- Carries a small grinding vise and forms its fixed jaw; 1,500 a year.
- Datum: x from the fixed gripping face, z up from the sliding surface.
- Sliding jaw: 47.98 mm wide, 25 high. Its central tongue is 11.99 wide and 14.51 deep. A keeper under the tongue, 19 wide and 10 thick, must catch the body from below with 0.01 play.
- Nut: sleeve 17.97 diameter, 23.5 long, axis at z = 12.25; its 23 mm flange seats at x = 106, facing the jaw. An M6 set screw holds it from one side at x = 118.
- Knob: starts at x = 140.5 with the jaws closed.
- Load: 4 kN at z = 23 on the gripping face, returned at the nut.
- Takes M6 work stops (10 mm of thread) on both sides of the fixed jaw, and toe clamps 7 thick reaching in 6.
- Stands on a magnetic chuck on base, sides or fixed-jaw end, square within 0.005 in 100. Grit, coolant, hardened work.

Squareness on four faces and hardened work call for one piece with hard, ground faces. I mill it from 20MnCr5 bar, case harden it with the threads masked, and grind it.

The keeper's underside comes to z = -24.51, so the base goes at -27. A 12 mm slot and a 20 mm channel run through the whole length, which lets grit out. The post is 24 mm long to hold the sleeve and ends 10.5 mm short of the knob.

Grooves at 45 degrees in both inside corners let the grinding wheel run out. The one at the fixed jaw is the weakest rail section: 146 N m on about 3,580 mm³, plus direct pull, gives 46 MPa.

The clamp pockets are 8 mm wide and 7 deep. They run out on a disc cutter's 40 mm radius and leave 7 mm of wall beside the channel. The stop holes are threaded 12 mm deep. The gripping face keeps its edges sharp, while the outer edges are chamfered 0.7 mm.

The part in FreeCAD (millimetres):

```python
"""Body: x from the fixed-jaw end, z from the base; the brief's datum lies at x = 25, z = 27."""

import math
import FreeCAD as App
import Part
from FreeCAD import Vector

LENGTH, WIDTH, HEIGHT = 155, 48, 52
JAW_DEPTH = 25
FIXED_L, POST_L, POST_H = 25, 24, 51.5
EDGE, LEAD_IN, BREAK = 0.7, 0.5, 0.3  # chamfers on outer edges, where pieces enter each other, and against burrs
WAYS_Z, POST_X = HEIGHT - JAW_DEPTH, LENGTH - POST_L
GAP_L = POST_X - FIXED_L
AXIS_Z = (WAYS_Z + POST_H) / 2
SLOT_W, SLOT_TOP = 12, 27.5
CHANNEL_W, CHANNEL_TOP, CHANNEL_R = 20, 12.5, 1
RUN_OUT, RUN_OUT_R = 3.5, 2  # the slot's lead-in runs out short of fixed jaw and post
RELIEF_W, RELIEF_DEPTH, RELIEF_ANGLE = 2.5, 1, 45
POCKET_L, POCKET_W, POCKET_Z, POCKET_DEPTH, POCKET_R = 125, 8, 13.5, 7, 40
POCKET_Y = WIDTH / 2 - POCKET_DEPTH + POCKET_R  # the cutter's axis
POCKET_RUN = POCKET_L - 2 * math.sqrt(POCKET_R**2 - (POCKET_R - POCKET_DEPTH)**2)
SIDE_THREAD, SIDE_SINK = 6, 8
STOP_HOLE = (FIXED_L / 2, HEIGHT - JAW_DEPTH / 2)  # M6, takes a work stop
STOP_DEPTH = 12
SET_HOLE = (LENGTH - POST_L / 2, AXIS_Z)  # M6, takes an ISO 4026 set screw
TAP_PITCH = {5: 0.8, 6: 1}  # ISO metric coarse
DRILL_POINT = 140
SEAT_D = 18


def drill_tip(d):
    return d / 2 / math.tan(math.radians(DRILL_POINT / 2))


def core_depth(d, depth):
    """A blind tapped hole is drilled three pitches deeper than its thread."""
    return depth + 3 * TAP_PITCH[d]


def turned(outline):
    """The solid that an outline of (radius, z) sweeps about z."""
    points = [Vector(r, 0, z) for r, z in outline]
    face = Part.Face(Part.makePolygon(points + points[:1]))
    return face.revolve(Vector(0, 0, 0), Vector(0, 0, 1), 360)


def tapped_hole(d, depth, sink):
    """A blind hole along -z: countersink, thread, chip room and drill point."""
    core, floor = d - TAP_PITCH[d], -core_depth(d, depth)
    return turned([(0, 0), (sink / 2, 0), (d / 2, (d - sink) / 2), (d / 2, -depth), (core / 2, -depth),
                   (core / 2, floor), (0, floor - drill_tip(core))])


body = Part.makeBox(LENGTH, WIDTH, HEIGHT, Vector(0, -WIDTH / 2, 0))
body = body.makeChamfer(EDGE, [e for e in body.Edges if e.BoundBox.ZLength > 1])
body = body.makeChamfer(EDGE, [e for e in body.Edges if e.CenterOfMass.z < 0.01])

# gap between the fixed jaw and the slightly lower post; the gripping face's edges stay sharp
body = body.cut(Part.makeBox(GAP_L, WIDTH, JAW_DEPTH, Vector(FIXED_L, -WIDTH / 2, WAYS_Z)))
body = body.cut(Part.makeBox(POST_L, WIDTH, HEIGHT - POST_H, Vector(POST_X, -WIDTH / 2, POST_H)))
body = body.makeChamfer(EDGE, [e for e in body.Edges if e.CenterOfMass.z > POST_H - 0.01
                               and abs(e.CenterOfMass.x - FIXED_L) > 0.01])

# guide slot and keeper channel, chamfered along the base
for width, top in ((SLOT_W, SLOT_TOP), (CHANNEL_W, CHANNEL_TOP)):
    slot = Part.makeBox(LENGTH, width, 2 * top, Vector(0, -width / 2, -top))
    slot = slot.makeFillet(CHANNEL_R, [e for e in slot.Edges if e.BoundBox.XLength > 1])
    body = body.cut(slot)
for y in (-CHANNEL_W / 2, CHANNEL_W / 2):
    diamond = Part.makePolygon([Vector(0, y + EDGE, 0), Vector(0, y, EDGE), Vector(0, y - EDGE, 0),
                                Vector(0, y, -EDGE), Vector(0, y + EDGE, 0)])
    body = body.cut(Part.Face(diamond).extrude(Vector(LENGTH, 0, 0)))
body = body.cut(Part.makeBox(GAP_L, SLOT_W, WAYS_Z, Vector(FIXED_L, -SLOT_W / 2, 0)))
body = body.removeSplitter()

# their upright edges are broken at both ends
for width, top in ((SLOT_W, SLOT_TOP), (CHANNEL_W, CHANNEL_TOP)):
    for x in (0, LENGTH):
        for y in (-width / 2, width / 2):
            diamond = Part.makePolygon([Vector(x + BREAK, y, 0), Vector(x, y + BREAK, 0), Vector(x - BREAK, y, 0),
                                        Vector(x, y - BREAK, 0), Vector(x + BREAK, y, 0)])
            body = body.cut(Part.Face(diamond).extrude(Vector(0, 0, top - CHANNEL_R)))

# lead-in for the tongue
lead_x, lead_z = FIXED_L + RUN_OUT - RUN_OUT_R, WAYS_Z - 2 * LEAD_IN
lead = Part.makeBox(GAP_L - 2 * (RUN_OUT - RUN_OUT_R), SLOT_W + 2 * LEAD_IN, 4 * LEAD_IN,
                    Vector(lead_x, -SLOT_W / 2 - LEAD_IN, lead_z))
lead = lead.makeFillet(RUN_OUT_R, [e for e in lead.Edges if e.BoundBox.ZLength > 1])
lead = lead.makeChamfer(2 * LEAD_IN, [e for e in lead.Edges if e.CenterOfMass.z < lead_z + 0.01])
body = body.cut(lead)

# grinding reliefs in both inside corners
for x, lean in ((FIXED_L, RELIEF_ANGLE), (POST_X, -RELIEF_ANGLE)):
    relief = Part.makeBox(RELIEF_W, WIDTH, 2 * RELIEF_W, Vector(-RELIEF_W / 2, -WIDTH / 2, -RELIEF_DEPTH))
    relief.Placement = App.Placement(Vector(x, 0, WAYS_Z), App.Rotation(Vector(0, 1, 0), lean))
    body = body.cut(relief)

# clamping pockets, running out on the disc cutter's radius
x1, x2 = (LENGTH - POCKET_RUN) / 2, (LENGTH + POCKET_RUN) / 2
z = POCKET_Z - POCKET_W / 2
r45 = POCKET_R * math.sqrt(0.5)
for side in (-1, 1):
    y, floor_y = side * POCKET_Y, side * (POCKET_Y - POCKET_R)
    start, end = Vector(x1 - POCKET_R, y, z), Vector(x2 + POCKET_R, y, z)
    floor_1, floor_2 = Vector(x1, floor_y, z), Vector(x2, floor_y, z)
    outline = Part.Wire([
        Part.Arc(start, Vector(x1 - r45, y - side * r45, z), floor_1).toShape(),
        Part.LineSegment(floor_1, floor_2).toShape(),
        Part.Arc(floor_2, Vector(x2 + r45, y - side * r45, z), end).toShape(),
        Part.LineSegment(end, start).toShape(),
    ])
    body = body.cut(Part.Face(outline).extrude(Vector(0, 0, POCKET_W)))

# seat of the nut, chamfered at both mouths
body = body.cut(Part.makeCylinder(SEAT_D / 2, POST_L, Vector(POST_X, 0, AXIS_Z), Vector(1, 0, 0)))
for x, inward in ((POST_X, 1), (LENGTH, -1)):
    body = body.cut(Part.makeCone(SEAT_D / 2 + LEAD_IN, SEAT_D / 2, LEAD_IN,
                                  Vector(x, 0, AXIS_Z), Vector(inward, 0, 0)))
x, z = SET_HOLE
mouth = Vector(x, -WIDTH / 2, z)
body = body.cut(Part.makeCylinder(SIDE_THREAD / 2, WIDTH / 2, mouth, Vector(0, 1, 0)))
body = body.cut(Part.makeCone(SIDE_SINK / 2, SIDE_THREAD / 2, (SIDE_SINK - SIDE_THREAD) / 2, mouth, Vector(0, 1, 0)))

# work stop holes
x, z = STOP_HOLE
for side in (-1, 1):
    hole = tapped_hole(SIDE_THREAD, STOP_DEPTH, SIDE_SINK)
    hole.Placement = App.Placement(Vector(x, side * WIDTH / 2, z), App.Rotation(Vector(1, 0, 0), -90 * side))
    body = body.cut(hole)

result = body.removeSplitter()
Part.show(result)
```
